The top of a small inspection rover is also its load deck. It has to come off whenever the battery is changed.

- It closes a box whose flat upper rim measures 203.2 x 238 mm outside and 180.2 x 225 mm inside. Within that, a step 3 mm wide and 1.3 mm deep takes the seal.
- From the centre, with x across and y along, the rim has M3 threads at x ±93 with y 0, ±79 and ±115, and at x 0 with y ±115.
- A foam seal is stuck to its underside, inside the screws.
- A blind rubber grommet for a 19 mm hole and a 2 mm panel sits at x 0, y 41.
- Instruments of 3.2 kg rest on it: 32 N, and 333 N in a hard landing. The battery's holder stands 4.9 mm below it.
- It meets rain, grit and knocks.
- 150 are needed a year.

Nothing here needs depth, so a flat sheet will do: 5052-H32, laser-cut, deburred and powder-coated yellow.

The outline follows the rim, 203.2 × 238 mm, with 3 mm corners. At 1.9 mm thick the sheet suits the grommet's groove. With 32 N at the middle of the 180 × 225 mm between its supports it bends about 0.15 × 32 × 180² / (70,000 × 1.9³) = 0.32 mm. A landing makes that about 3.4 mm, still short of the battery's holder, so it needs no ribs or folded edges.

Twelve 3.4 mm holes give the M3 screws 0.4 mm of play. Their pattern is the same from either end, so the lid also fits turned round. The 19 mm grommet hole is the only other opening.

CAD program (CadQuery, mm):

```python
"""Lid."""

import cadquery as cq

BODY_W = 203.2
BODY_L = 254
COVER_T, COVER_CORNER = 1.9, 3
BEVEL = 8
COVER_SCREW_X, COVER_SCREW_INSET, LID_SCREW_MID = 93, 12, 79
CLEAR = {2: 2.4, 3: 3.4, 4: 4.5}
COVER_L = BODY_L - 2 * BEVEL
COVER_SCREW_END = BODY_L / 2 - COVER_SCREW_INSET
SIDE_SCREWS = (-COVER_SCREW_END, -LID_SCREW_MID, 0, LID_SCREW_MID, COVER_SCREW_END)
LID_SCREWS = [(s * COVER_SCREW_X, y) for s in (-1, 1) for y in SIDE_SCREWS] + [(0, s * COVER_SCREW_END) for s in (-1, 1)]
GROMMET_Y = 41
GROMMET_HOLE = 19

result = (
    cq.Workplane("XY")
    .box(BODY_W, COVER_L, COVER_T, centered=(True, True, False))
    .edges("|Z")
    .fillet(COVER_CORNER)
    .faces(">Z")
    .workplane(origin=(0, 0, 0))
    .pushPoints(LID_SCREWS)
    .hole(CLEAR[3])
    .pushPoints([(0, GROMMET_Y)])
    .hole(GROMMET_HOLE)
)
```
